- A thin, polished steel deck covers the drives of a wafer load port. Four of these props stop it from sagging where its sides give no support.
- Heights are in mm from the top of the base plate below.
- Base plate: 12 thick aluminium, with an M8 thread right through at each prop.
- Deck: 1.5 sheet, underside at 28.5. It is lowered on from above and must come off again for service.
- Beside two of the props lies a bearing cap, its edge 16 from the prop's axis.
- Load: a person leaning on the deck, taken as 300 N on one prop.
- The deck may shift slightly on the prop, which must not scratch it or shed metal dust.
- Room temperature, dry.
- Four stand in each port: 2,400 a year.

Acetal suits a prop that steel sheet may rub on: it is slippery, softer than the deck and sheds no metal. The part is round throughout, so it is turned from bar in one go, stud included, and needs no separate screw.

The body is 16 across and 28.5 high, exactly the gap under the deck. It stays 8 clear of the bearing cap. The top edge is rounded 1.5, which leaves a flat 13 across, the smallest bearing area: 300 N / 133 mm² = 2.3 MPa. Acetal bears many times that.

The M8 stud is 11 long, so it ends 1 short of the plate's underside. A relief 2 wide and 6 across lets the shoulder screw down flat on the plate. The load then passes through the shoulder and not the plastic thread.

Nothing fastens the top, so the posts don't hold the deck down.

CAD program (CadQuery, mm):

```python
"""Deck post. Two prop the deck beside the bearing cap, and two at the deck's front edge.
z = 0 is the top of the base plate; DECK_TOP and BASE_TOP are heights above the floor."""

import cadquery as cq

SHEET = 1.5
DECK_TOP = 862
BASE_TOP = 832
POST_D = 16
POST_H = DECK_TOP - SHEET - BASE_TOP
POST_STUD_D = 8
POST_STUD_L = 11
POST_RELIEF = (6, 2)

r, stud, neck, groove = POST_D / 2, POST_STUD_D / 2, POST_RELIEF[0] / 2, -POST_RELIEF[1]

result = (
    cq.Workplane("XZ")
    .polyline(
        [
            (0, -POST_STUD_L),
            (stud - 1, -POST_STUD_L),
            (stud, 1 - POST_STUD_L),
            (stud, groove),
            (neck, groove),
            (neck, 0),
            (r, 0),
            (r, POST_H),
            (0, POST_H),
        ]
    )
    .close()
    .revolve(360, (0, 0, 0), (0, 1, 0))
    .faces(">Z")
    .edges()
    .fillet(1.5)
)
```
